Each folding arm of a survey drone has three leads that cross its hinge. A guard on the fixed hinge block must keep them out of the hinge beside the block's corner.

Datum: the vertical edge where the block's side face meets its 45-degree face. x runs along the side face toward the hinge, y into the block, and heights count from the floor plate.

- Fixing: two M2.5 threads in the side face at x = -3 mm, 20.5 and 26.5 mm up.
- The 45-degree face is 12.7 mm wide.
- A knuckle 9 mm across turns about x = 12.5, y = 2.5 mm and must stay free.
- Floor and roof plates are 41 mm apart.
- Load: light rubbing by braided leads up to 4 mm thick.
- Outdoor use; 400 a year.

The guard has to cover a corner, carry almost no load and stay thin beside a moving knuckle. That suits a bent strip of 0.5 mm stainless 304, laser-cut and folded once by 45 degrees. It needs no tool of its own.

The strip is 40 mm high, which leaves 1 mm in all between the plates. Its flat is 6 mm wide. The two 2.7 mm holes sit near the middle of it, with about 1.5 mm of metal to the free edge and to the bend. The lip lies along the 45-degree face for 7 mm and ends 3.0 mm short of the knuckle.

The inside of the bend has a radius equal to the sheet's thickness, so the steel folds without cracking. The outside of the bend, which the leads can touch, is rounded too. So is the free end of the lip: left square from the laser, its sharp edges could chafe the leads. Both edges of that end are filed to a radius of 0.2 mm while the strip is still flat, and all other cut edges are deburred.

The model, in CadQuery:

```python
"""Hinge guard. A strip over the block's slanted face that keeps the harness out of the hinge.

The part's origin lies 0.1 mm further along x than the brief's datum, and 0.5 mm above the floor plate.
GUARD_X and GUARD_AT are in the block's own coordinates, where the datum edge is at x = -10.5, y = -20.5.
"""

import math
import cadquery as cq

CLEAR = {2: 2.2, 2.5: 2.7, 3: 3.2, 4: 4.2}
BLOCK_HALF = 20.5
BLOCK_SLANT = 10.5
GUARD_T, GUARD_H, GUARD_FLAT, GUARD_LIP, GUARD_X, GUARD_SCREWS_Z = 0.5, 40, 6, 7, -13.5, (20.5, 26.5)
GUARD_END_R = 0.2  # on both edges of the lip's free end, which the leads can touch; all other cut edges are deburred


def sin(a):
    return math.sin(math.radians(a))


def cos(a):
    return math.cos(math.radians(a))


GUARD_AT = cq.Vector(0.1 - BLOCK_SLANT, -BLOCK_HALF, 0.5)
GUARD_HOLES = [(GUARD_X - GUARD_AT.x, z - GUARD_AT.z) for z in GUARD_SCREWS_Z]

t, reach = GUARD_T, GUARD_T * sin(22.5) / cos(22.5)
lip = (GUARD_LIP * cos(45), GUARD_LIP * sin(45))

part = (
    cq.Workplane("XY")
    .polyline([(-GUARD_FLAT, 0), (0, 0), lip, (lip[0] + t * sin(45), lip[1] - t * cos(45)), (reach, -t), (-GUARD_FLAT, -t)])
    .close()
    .extrude(GUARD_H)
    .edges("|Z and (>X or >Y)")
    .fillet(GUARD_END_R)
    .edges(cq.selectors.NearestToPointSelector((0, 0, GUARD_H / 2)))
    .fillet(t)
    .edges(cq.selectors.NearestToPointSelector((reach, -t, GUARD_H / 2)))
    .fillet(2 * t)
)

screw_holes = (
    cq.Workplane("XZ", origin=(0, -t, 0))
    .pushPoints(GUARD_HOLES)
    .circle(CLEAR[2.5] / 2)
    .extrude(-t)
)

result = part.cut(screw_holes)
```
